Needed: the rotating disc of a holding brake, 3,000 a year. Two ground steel plates clamp it when the power is off.
- Clamping force: 1,390 N. Holding torque: at least 40 N m at the lowest friction.
- Hub: a 36 mm square with its corners turned to diameter 48. The disc slides on it and takes up to 62 N m from it.
- Plates: 140 mm outside; bores 53 mm on one side, 56 mm on the other.
- Three fixed sleeves between the plates reach in to radius 57.
- Released, the plates open by 0.3 mm in all, and the disc turns between them at up to 1,500 rpm.
- The disc's thickness fixes that gap, so it must be accurate.
- Dry, sealed housing; no lubricant.

Holding torque grows with friction and with the radius at which the disc bears. A resin-bonded friction compound gives 0.35 to 0.45 dry on steel. The sleeves allow a diameter of 112 mm, with 1 mm to spare.

Both faces are relieved by 0.5 mm inside diameter 84, which lifts the mean radius to 49.3 mm: 2 × 0.35 × 1,390 × 0.0493 = 48 N m. Bearing right in to the 56 mm bore would give 42. Pressure on the ring is only 0.32 MPa.

The disc is pressed in a mould that parts at mid-thickness, with 1° of draft each way and 0.4 mm of stock on each face. Both faces are then cut to 7 mm, which sets the gap. The square bore is 36.2 mm, so it slides; its 2.5 mm corner radii clear the hub's turned corners and avoid a sharp notch.

The model, in build123d:

```python
"""Friction disc."""

from build123d import *

DISC_D = 112
DISC_T = 7
HUB_SQUARE = 36
LINING_BORE, DISC_RELIEF, DISC_STOCK = 84, 0.5, 0.4  # the disc bears outside this circle only: 2 faces x 0.35 x 1390 N x 49.3 hold 48 N m
UP = (Align.CENTER, Align.CENTER, Align.MIN)
OVER = Rot(180, 0, 0)


def disc_pressing():
    with BuildPart() as disc:
        with BuildSketch(Plane.XY.offset(DISC_T / 2)):
            Circle(DISC_D / 2)
            RectangleRounded(HUB_SQUARE + 0.2, HUB_SQUARE + 0.2, 2.5, mode=Mode.SUBTRACT)
        extrude(amount=DISC_T / 2 + DISC_STOCK, both=True, taper=1)
        with Locations(Plane.XY.offset(-DISC_STOCK), Plane.XY.offset(DISC_T + DISC_STOCK) * OVER):
            Cone(LINING_BORE / 2 + DISC_STOCK, LINING_BORE / 2 - DISC_RELIEF, DISC_RELIEF + DISC_STOCK, align=UP, mode=Mode.SUBTRACT)
    return disc.part


with BuildPart() as disc:
    add(disc_pressing())
    Cylinder(DISC_D, DISC_T, align=UP, mode=Mode.INTERSECT)  # both faces are finished to size, which sets the air gap

result = disc.part
```
